The open front end of a curling iron's barrel, an aluminium tube 32 mm outside and 30 mm inside that runs at 200 °C, needs a closed end piece whose outer end bare fingers can hold, at under 60 °C. It is kept in the tube for good by a sprung steel washer, 0.5 mm thick, whose front face lies 7.5 mm inside the tube's end; the washer has a 3.7 mm centre hole for a 3.5 x 9.5 tapping screw, driven from the washer's rear before piece and washer are pressed into the tube together, and four notches 1.3 mm wide, 90° apart, running outward from a radius of 5.05 mm to its 14 mm hub's edge. Twisting the piece must not undo that screw, it may reach 30 mm ahead of the tube, and 100,000 are needed a year.

The piece touches metal at 200 °C and must pass little heat on, so I mould it in PPS with 40% glass. It is a hollow dome 23 mm long, with a wall of 2 mm at the apex. A shoulder seats on the tube's end, and a spigot 3.5 mm long enters the bore with 0.2 mm of room all round.

A 7 mm boss runs back from the dome to the washer's face. Its pilot hole goes on nearly to the apex, so the boss has no thick core that would sink. The screw enters by only 9 mm and ends about 21 mm short of the apex, which keeps its steel away from the fingers.

Four fins, 1.1 mm thick, brace the boss. Their ends stand 1.2 mm past its seat as lugs in the washer's notches, so a twist goes into the lugs and not into the screw. Everything inside draws along the axis, so the mould needs no slides.

The part in CadQuery (millimetres):

```python
"""Cool tip. Its boss carries the wedge washer; the lugs of four fins key the washer, so that twisting the tip can't undo the screw.
Drawn along X with the apex toward -X: the tube's open end is at x = -120, the washer's front face at x = -112.5."""

from math import cos, radians, sin, tan
import cadquery as cq

DRAFT = 0.75
BARREL_R = 16
BARREL_FRONT = -120
BARREL_WALL = 1
BORE_R = BARREL_R - BARREL_WALL
PLUG_R = BORE_R - 0.2
TIP_END, TIP_DOME = -143, 15
TIP_WALL, TIP_SPIGOT, TIP_BOSS, TIP_PILOT, FIN_T, FIN_R, LUG_R, LUG_H = 2, 3.5, 7, 2.9, 1.1, 7.5, 5.2, 1.2
WASHER_X = -112
WASHER_T = 0.5


def turned(*outline):
    """An outline of (x, radius) turned about the axis."""
    return cq.Workplane("XY").polyline(outline).close().revolve(360, (0, 0, 0), (1, 0, 0))


def post(start, end, d, draft=DRAFT):
    """A round along X, d across at its end and wider toward its start."""
    wide = d / 2 + abs(end - start) * tan(radians(draft))
    return turned((start, 0), (start, wide), (end, d / 2), (end, 0))


def slab(t, root, tip, w=40, draft=DRAFT):
    """A rib that runs along X, w wide across the axis and t thick at its tip."""
    wide = t / 2 + abs(root - tip) * tan(radians(draft))
    outline = [(root, -wide), (root, wide), (tip, t / 2), (tip, -t / 2)]
    return cq.Workplane("XY").polyline(outline).close().extrude(w / 2, both=True)


def dome(under, rim):
    """The tip's outer face, or one that lies under it, open at x = rim."""
    r, centre = TIP_DOME - under, TIP_END + TIP_DOME
    end = 92 if under else 102
    mid = (180 + end) / 2

    def on_arc(angle):
        return centre + r * cos(radians(angle)), r * sin(radians(angle))

    return (
        cq.Workplane("XY")
        .moveTo(centre - r, 0)
        .threePointArc(on_arc(mid), on_arc(end))
        .tangentArcPoint((rim, BARREL_R - under * 1.35), relative=False)
        .lineTo(rim, 0)
        .close()
        .revolve(360, (0, 0, 0), (1, 0, 0))
    )


rim, seat, crown = BARREL_FRONT + TIP_SPIGOT, WASHER_X - WASHER_T, TIP_END + TIP_WALL

fin = slab(FIN_T, crown, seat + LUG_H, 2 * FIN_R + 1, 0.5)
boss = (
    fin.rotate((0, 0, 0), (1, 0, 0), 45)
    .union(fin.rotate((0, 0, 0), (1, 0, 0), -45))
    .intersect(post(crown, seat + LUG_H + 1, 2 * FIN_R))
    .cut(post(seat + LUG_H + 1, seat, 2 * LUG_R))
    .union(post(crown - 0.5, seat, TIP_BOSS, 0.5))
    .cut(post(seat, crown + 0.2, TIP_PILOT - 0.5, 0.5))
)

rod = cq.Workplane("YZ", origin=(rim - 1, 0, 0)).circle(FIN_R + 1.5).extrude(1 - rim)
tip = (
    dome(0, BARREL_FRONT)
    .union(turned((BARREL_FRONT, 0), (BARREL_FRONT, PLUG_R), (rim - 0.6, PLUG_R - 0.03), (rim, PLUG_R - 0.5), (rim, 0)))
    .cut(dome(TIP_WALL, rim))
    .union(boss.intersect(dome(TIP_WALL / 2, rim).union(rod)))
)

result = tip
```
